When a circuit breaker is racked along its cradle, a 5 mm steel feeler pin on it must be lifted between the three permitted positions, which trips the breaker, and left free in each of them. This part is the fixed track under the pin. It sits on a vertical steel plate with a reamed 5 mm hole, the datum, and a 5.5 mm hole 25 mm behind it at the same height. The pin's centre rests 10.5 mm above the datum, at 49 mm behind it (connected), 14 mm behind (test) and 1 mm in front (disconnected). A lift of 1.5 mm trips; 3 mm is the most the pin can rise. The pin ends 8 mm from the plate, and the breaker's side passes 16 mm from it. The pin presses with about 50 N. 3,000 a year, indoors, without regular greasing.

A dry steel pin sliding over a fixed track suggests acetal, and injection moulding gives the whole profile without machining.

- Three hollows lie under the rest positions, 0.6 mm below the pin, so it is free there.
- The lands between them stand 2.95 mm higher and lift the pin 2.35 mm. That is above the 1.5 mm needed and below the 3 mm limit.
- The ramps rise 2.95 mm over 4.5 mm, about 33°, so the pin climbs them in either direction. Test and disconnected are only 15 mm apart, which leaves a land 2 mm long between their ramps.
- The block stands 12.5 mm off the plate. The pin overlaps it by 4.5 mm, and the passing breaker clears it by 3.5 mm.
- Cores from the open face leave a 3 mm floor and about 2.3 mm under the track, to limit sink marks in the running surface. One pocket keeps the M5 nut from turning.
- These heights hold only while the block is level, and one dowel and the screw alone don't keep it so. The screw has 0.25 mm of play each way in the plate's 5.5 mm hole, and the nut, which may be as small as 7.78 mm across, has 0.16 mm in its pocket, 8.1 mm across at the floor. So with these alone the block can tilt 0.41 mm in 25 mm. That is 0.7 mm at the rear end of the long land, where the lift can then be anything from 1.65 mm to 3.05 mm, which is just over the limit. At the connected position it is 0.8 mm, and the track can lift the pin 0.2 mm where it should be free. A second dowel, 40 mm behind the datum at the same height, therefore holds the block level. It sits in a slot in the block's floor, 5 mm high and 6 mm long, so that the distance between the dowels needn't match exactly. Play of 0.1 mm in the slot's height moves the track only 0.06 mm each way at the connected position. The plate's designer is asked for the second reamed 5 mm hole that this dowel needs.

The model, in CadQuery:

```python
"""Interlock cam.

y runs to the rear and z up; the datum hole's axis is at y = 55, z = 261.5.
The plate's face is at x = 161.58, and the block stands off it toward -x."""

import math
import cadquery as cq

GA10 = 3.42
DRAFT = 0.6
CLEAR = {3: 3.4, 4: 4.5, 5: 5.5, 6: 6.6, 8: 9}  # clearance holes, ISO 273
SIDE_X = 165
SIDE_IN = SIDE_X - GA10
RACK_TRAVEL = 50
TEST_TRAVEL = 35
INTERLOCK_PIVOT = (134, 272)
INTERLOCK_FEELER = (-30, 0)
INTERLOCK_SCREW, INTERLOCK_DOWEL, CAM_WALL = (80, 261.5), (55, 261.5), 3
LEVEL_DOWEL = (95, 261.5)  # the second dowel, which keeps the block level


y, z = INTERLOCK_PIVOT[0] + INTERLOCK_FEELER[0], INTERLOCK_PIVOT[1] + INTERLOCK_FEELER[1]
low, high, face, floor = z - 3.1, z - 0.15, SIDE_IN - 12.5, SIDE_IN - CAM_WALL
test, out = y - TEST_TRAVEL, y - RACK_TRAVEL
sill, dip, crest = 257.5, low - 2.3, high - 2.3
root = 2 * low - high  # the lobes' flanks run on down to here, inside the bar
cores = ([(out - 5.5, sill), (test + 4, sill), (test + 4, dip), (test - 3, dip), ((out + test) / 2, crest), (out + 3, dip), (out - 5.5, dip - 1)],
         [(test + 18, sill), (y + 3.5, sill), (y + 3.5, dip), (y - 3, dip), (y - 7.5, crest), (test + 6.5, crest), (test + 6, crest - 2),
          (test + 18, crest - 2)])

front = cq.Workplane("YZ").workplane(offset=face)

# the bar, with its lower corners rounded
bar = (
    cq.Sketch()
    .polygon([(out - 8, 255), (y + 6, 255), (y + 6, low), (out - 4, low), (out - 8, low - 2), (out - 8, 255)])
    .vertices("<Y")
    .fillet(2)
)
cam = front.placeSketch(bar).extrude(SIDE_IN - face, taper=DRAFT)

# the two lobes
for right, left in ((y, test), (test, out)):
    lobe = (
        front.polyline([(right + 2.5, root), (right - 6.5, high), (left + 6.5, high), (left - 2.5, root)])
        .close()
        .extrude(SIDE_IN - face, combine=False, taper=DRAFT)
    )
    cam = cam.union(lobe)

# pockets and the screw's hexagon
for core in cores:
    pocket = cq.Sketch().polygon(core + core[:1]).vertices().fillet(0.5)
    cam = cam.cut(front.placeSketch(pocket).extrude(floor - face, combine=False, taper=DRAFT))
cam = cam.cut(
    front.pushPoints([INTERLOCK_SCREW])
    .polygon(6, 8.3 / math.cos(math.pi / 6))
    .extrude(floor - face, combine=False, taper=DRAFT)
)

# screw and dowel holes
for centre, d in ((INTERLOCK_SCREW, CLEAR[5]), (INTERLOCK_DOWEL, 5)):
    cam = cam.cut(
        cq.Workplane("YZ").workplane(offset=floor).pushPoints([centre]).circle(d / 2).extrude(CAM_WALL)
    )

# the second dowel's slot, 6 long and 5 high
cam = cam.cut(
    cq.Workplane("YZ").workplane(offset=floor).pushPoints([LEVEL_DOWEL]).slot2D(6, 5).extrude(CAM_WALL)
)

result = cam
```
